Visitors should see the electronics in a walking robot's chest through a removable cover. Take the torso's middle, at the depth and height of the lower fixings, as datum. Two posts have their outer faces 104.2 mm to either side, with M3 threads at heights 0 and 122. The contents reach 36 mm ahead, but only 27 mm at 21 mm down, where wires pass. On top, a beam 218 mm wide and 3 mm thick has its front edge 8 mm ahead and its upper face 148 mm up; below, another cover ends 21.5 mm down; behind, the back cover starts 31.5 mm back. On each side a cable bundle leaves 19 mm ahead, 134 mm up, in a grommet with an 8 mm groove for 0.8 mm sheet, and must stay in place when the cover comes off. We build one robot a year, for indoor use.

For one clear cover I cut 0.8 mm polycarbonate by laser and bend it hot over a form; the grommets also suit that thickness. All four walls fold from one blank, and the corners stay open, so nothing has to be stretched or glued.

The outside is 210 mm wide, so the side walls lie on the posts, where four 3.4 mm holes take the screws. The front's inner face is 38.2 mm ahead, 2 mm clear of the contents. The sides run back 70 mm and stop 0.5 mm short of the back cover. The roof is 30.5 mm deep and lies flush with the beam, with a 0.5 mm gap. Below, a 10 mm lip stiffens the long free edge.

Each cable passes a keyhole: an 8 mm round seat with a 7 mm slot up to the wall's top edge. The slot is narrower than the groove, so the grommet snaps in, yet the cover comes off without unplugging a lead.

The model, in build123d:

```python
"""Chest cover. The brief's datum lies at (0, -31, 820); ahead is -y, and up is +z."""

from build123d import *

M3_CLEAR = 3.4
COVER = 0.8  # clear sheet
BOARD_T = 1.6
TORSO_W = 210
TORSO_FRONT = -70
TORSO_TOP = 968
TORSO_BOTTOM = 668
CHEST_BOTTOM = 799
COVER_R = 4
COVER_LIP = 10
BEAM_Y = 39
POST, POST_Y = 6, 31
COVER_SCREW_Z = (820, 942)
PANEL_Y = -POST_Y - POST / 2  # back of the panel that carries the electronics
ARM_EXIT, LEAD_EXIT_Y = (-50, 954), -58  # where an arm's leads leave the chest (y, z), and a hip's lead the belly
GROMMETS, GROMMET_WALL = {"Lead": 2.5, "Loom": 6.5, "Bundle": 5}, 1.5  # their bores grip the cables
STANDOFF_L = 6
BOARD_Y = PANEL_Y - STANDOFF_L
LOOM_AXIS = 4.5
ROW_V, ROW_FIRST, ROW_STEP = 23, 26, 9
UPPER_ROW = ("neck", "shoulder pitch", "outer roll", "elbow", "inner roll", "hip yaw", "hip pitch")
SERVO_SOCKETS = {name: (ROW_FIRST + k * ROW_STEP, ROW_V) for k, name in enumerate(UPPER_ROW)} | {"hip roll": (49, -ROW_V), "spare": (40, -ROW_V)}  # on the left half of the board that the servos' leads plug into
PULSE_LOOM = (69, -17)
ON = (Align.CENTER, Align.CENTER, Align.MIN)
X, Y, Z = Vector(1, 0, 0), Vector(0, 1, 0), Vector(0, 0, 1)


def bore(at, along, d, depth, lead_in=0):
    """A hole in the part being built."""
    with Locations(Plane(at, z_dir=along)):
        Cylinder(d / 2, depth, align=ON, mode=Mode.SUBTRACT)
        if lead_in:
            Cone(d / 2 + lead_in, d / 2, lead_in, align=ON, mode=Mode.SUBTRACT)


def bore_across(middle, along, d, width, lead_in=0):
    """A hole right through, with a lead-in at both mouths."""
    for way in (along, -along):
        bore(Vector(middle) - way * width / 2, way, d, width, lead_in)


def flange(start, end, up, t, radius, height):
    """A square bend and its flange along an edge of a sheet. start, end: on the outer face, with the sheet to their left as seen from up."""
    start, end = Vector(start), Vector(end)
    along = (end - start).normalized()
    with BuildSketch(Plane(start, x_dir=along.cross(up), z_dir=-along)) as section:
        with Locations((0, radius + t)):
            Circle(radius + t)
            Circle(radius, mode=Mode.SUBTRACT)
        Rectangle(radius + t, radius + t, align=Align.MIN, mode=Mode.INTERSECT)
        with Locations((radius, radius + t)):
            Rectangle(t, height - radius - t, align=Align.MIN)
    extrude(section.sketch, amount=(end - start).length, dir=along)


def grommets():
    """On the left: kind, middle, the cable's way, and a way out of the notch."""
    floor = TORSO_BOTTOM + COVER / 2
    return [("Bundle", (TORSO_W / 2 - COVER / 2, *ARM_EXIT), X, Z * 10), ("Lead", (SERVO_SOCKETS["hip roll"][0], LEAD_EXIT_Y, floor), Z, Y * 28),
            ("Loom", (PULSE_LOOM[0], BOARD_Y - BOARD_T - LOOM_AXIS, floor), Z, Y * 17)]


def grommet_seats(*kinds):
    """Keyholes in the cover being built, open to its edge: the cover comes off, and the grommets stay on their cables."""
    for kind, (x, y, z), through, way_out in (one for one in grommets() if one[0] in kinds):
        groove = GROMMETS[kind] + 2 * GROMMET_WALL
        for k in (-1, 1):
            with BuildSketch(Plane((k * x, y, z), x_dir=way_out, z_dir=through)) as sketch:
                Circle(groove / 2)
                Rectangle(way_out.length, groove - 1, align=(Align.MIN, Align.CENTER))
            extrude(sketch.sketch, amount=COVER, both=True, mode=Mode.SUBTRACT)


def tray(bottom, top, face, sides, roof, floor):
    """A clear cover in the part being built: its face at y = face, and walls bent toward the frame to the given depths."""
    edge, inward = COVER_R + COVER, Y if face < 0 else -Y
    half = TORSO_W / 2 - edge
    corners = [Vector(-half, face, bottom + edge), Vector(-half, face, top - edge), Vector(half, face, top - edge), Vector(half, face, bottom + edge)]
    with Locations((0, face + inward.Y * COVER / 2, (top + bottom) / 2)):
        Box(2 * half, COVER, top - bottom - 2 * edge)
    for k, depth in enumerate((sides, roof, sides, floor)):
        ends = corners[k], corners[(k + 1) % 4]
        if depth:
            flange(*(ends if face < 0 else ends[::-1]), inward, COVER, COVER_R, depth)


with BuildPart() as part:
    tray(CHEST_BOTTOM, TORSO_TOP, TORSO_FRONT, -TORSO_FRONT, -TORSO_FRONT - BEAM_Y - 0.5, COVER_LIP)
    for z in COVER_SCREW_Z:
        bore_across((0, -POST_Y, z), X, M3_CLEAR, TORSO_W)
    grommet_seats("Bundle")

result = part.part
```
